The upper sprocket of each load chain in a carousel turns on a fixed stub. Your plate holds that stub and lets us tension the chain as it stretches.

Datum is the stub's axis in its starting position. The plate lies on a flat seat, 190 mm wide and 216 mm high, centred on the datum, with four M12 threads on a 102 mm square. From the start, the axis must be able to move 21 mm up and 3 mm down. The stub's end is 40 mm in diameter and will be welded in.

From the plate, the stub runs back through the seat, 48 mm in diameter, in an upright slot 48.5 mm wide and 72.5 mm high, centred 9 mm above the datum. The chain pulls down with 4.4 kN, 84 mm behind the seat's face. An M12 jack screw pushes up from below, with its axis 6.5 mm in front of that face; the bolts are then tightened. Two a cabinet, 400 a year, in a dusty room.

The chain's pull makes 4,400 × 0.084 = 370 N m, which the bolts must hold. About half acts on each side of the stub. Across the hole, 99.7 mm of a 10 mm plate has a modulus of 1,662 mm³, so 185 N m gives 111 MPa. A 6 mm plate would reach about 309 MPa and yield.

I laser cut it from S235, 140 × 165 mm. Four slots, 13.5 mm wide with 24 mm between their end centres, let it slide on the bolts. They sit 9 mm lower than a centred pattern, which divides the travel into 21 mm up and 3 mm down.

The hole is 40.3 mm, so the stub enters freely before welding. The lower edge is straight for the jack screw. At full lift the plate's top is 94.5 mm above the datum, still on the seat. It is zinc plated after welding.

CAD program (CadQuery, mm):

```python
"""Take-up plate."""

import cadquery as cq

CLEAR = {3: 3.4, 4: 4.5, 5: 5.5, 6: 6.6, 8: 9, 10: 11, 12: 13.5}
SEAT_BOLTS = 102
JOURNAL = 40
TAKE_UP, TAKE_UP_TRAVEL, TAKE_UP_RISE = (140, 165, 10), 24, 9  # 3 down and 21 up, which is 1.2% of chain stretch

plate = (
    cq.Workplane("XY", origin=(0, -TAKE_UP_RISE, 0))
    .box(*TAKE_UP, centered=(True, True, False))
    .edges("|Z")
    .fillet(8)
    .rarray(SEAT_BOLTS, SEAT_BOLTS, 2, 2)
    .slot2D(TAKE_UP_TRAVEL + CLEAR[12], CLEAR[12], 90)
    .cutBlind(TAKE_UP[2])
    .moveTo(0, TAKE_UP_RISE)
    .circle(JOURNAL / 2 + 0.15)
    .cutBlind(TAKE_UP[2])
)

result = plate
```
